- Two of these, one in front and one behind, join the shoulder roll drive and the gripper drive into a humanoid's forearm.
- The drives lie tail to tail, with their output axes 83 mm apart. Datum: the midpoint between these axes, on the drives' flat faces.
- M2 threads: 8 mm either side of the arm's centreline, 5.5 mm above and below the datum.
- Each flat face has a middle raised by 3 mm and 20.4 mm wide, which begins 9 mm from the datum.
- The drives are 32 mm wide; nothing should stick out beside them.
- Worst load: a hand blocked while the shoulder stalls bends the arm sideways with 1.1 N·m at the datum, shared by both links.
- Indoor use with frequent falls.
- Needed: 2,000 a year.

All four screws lie in one plane, so this is a flat plate with no folds: 1.5 mm 5052-H32, cut by laser, tumbled and anodised.

Its length is set by the raised middles, which leave 18 mm between them. I make it 17 mm, with 0.5 mm free at each end. At 24 mm wide it leaves 4 mm from each screw's centre to the side edge and stays inside the drives' 32 mm.

In the blocked-hand case each link takes 0.55 N·m, and each drive passes it on through two screws 16 mm apart. That is 34 N per screw, or about 11 MPa on the edge of its hole. The plate is symmetrical both ways, so it cannot be fitted the wrong way round. There is a 7 mm hole in its middle.

CAD program (OpenSCAD, mm):

```openscad
// Arm link.

$fn = 96;

T = 1.5;
M2_CLEAR = 2.2;
CORNER = 2.0;
CROWN_TAIL = 32.5;
END_X = 8;  // M2 nuts across the tail
END_Y = 36;
ARM_L = 83;
LINK_SCREWS = [for (u = [-END_X, END_X], v = [-1, 1]) [u, v * (ARM_L / 2 - END_Y)]];

module holes(d, places) {
    for (p = places)
        translate(p)
            circle(d = d);
}

module link() {
    linear_extrude(T)
        difference() {
            offset(r = CORNER)
                square([24 - 2 * CORNER, ARM_L - 2 * CROWN_TAIL - 1 - 2 * CORNER], center = true);
            holes(7, [[0, 0]]);
            holes(M2_CLEAR, LINK_SCREWS);
        }
}

link();
```
